Standing square on the faced side of an 18 mm steel plate, over a 13 mm hole, this piece does two jobs in a hand shear: it guides a torsion spring and carries a clamping screw. The spring's coil, 22.3 mm inside when tightest, fills the first 39.3 mm from the plate; the screw, M12 × 1.5, crosses at right angles with its axis 46 mm from the plate, and can be pushed along its length by 1,400 N acting 71 mm from the plate. 2,000 a year are needed, for a dusty indoor shop.

Two jobs in a row along one axis make a turned piece: quenched and tempered C45 bar, cross-drilled and tapped, then zinc plated.

The first 39 mm is 20 mm in diameter, which leaves the tightened coil over 1 mm all round. From there it steps down to 18 mm. The cross thread at 46 mm leaves 3 mm of wall on each side and up to 18 mm of thread for the screw. The end at 56 mm leaves 4 mm beyond the thread.

The push gives 1,400 N × 71 mm = 99 N m at the plate. A stud alone would bend, so the 20 mm shoulder is drawn tight on the bare plate by a nut. With the shoulder's edge 10 mm from the axis, 10 kN of clamping would only just balance it on that edge, and 28 kN would keep the whole shoulder pressed down. The nut is tightened with 50 N m, for about 20 kN: at the full push one side of the shoulder goes slack, but the pressure stays centred 5 mm from the axis, well inside the edge. That puts 230 MPa of pull in the M12 × 1.5 stud, and about 295 MPa together with the twist of tightening. Normalized C45 may yield at 305 MPa, too close if the nut runs easier than reckoned, so the bar is bought quenched and tempered, which yields at 430 MPa or more. The stud is 32 mm long: 18 for the plate, 10.8 for the nut and a little over. The stud turns freely in the hole, so the screw can be set upright before tightening.

The model, in build123d:

```python
"""Post."""

from build123d import *

CHAMFER = 1
NECK_T = 10
FACING = 2
FACE_Y = NECK_T + FACING
POST_D, POST_L = 18, 56
ARBOR_D, ARBOR_L = 20, 39  # inside the spring's coil
POST_THREAD = 12
POST_STUD = 32
ROD_THREAD = 12
ROD_Y = -34


def turned(*profile):
    """A round piece from its half section: (diameter, z) points."""
    with BuildPart() as piece:
        with BuildSketch(Plane.XZ) as section:
            with BuildLine():
                Polyline(*[(d / 2, z) for d, z in profile], close=True)
            make_face()
        revolve(section.sketch, Axis.Z)
    return piece.part


stud = [(0, -POST_STUD), (POST_THREAD - 2 * CHAMFER, -POST_STUD), (POST_THREAD, CHAMFER - POST_STUD), (POST_THREAD, 0)]
arbor = [(ARBOR_D, 0), (ARBOR_D, ARBOR_L - CHAMFER), (POST_D, ARBOR_L)]
body = turned(*stud, *arbor, (POST_D, POST_L - CHAMFER), (POST_D - 2 * CHAMFER, POST_L), (0, POST_L))
with BuildPart() as post:
    add(body)
    with Locations(Plane.XZ.shift_origin((0, 0, FACE_Y - ROD_Y))):
        Hole(ROD_THREAD / 2)

result = post.part
```
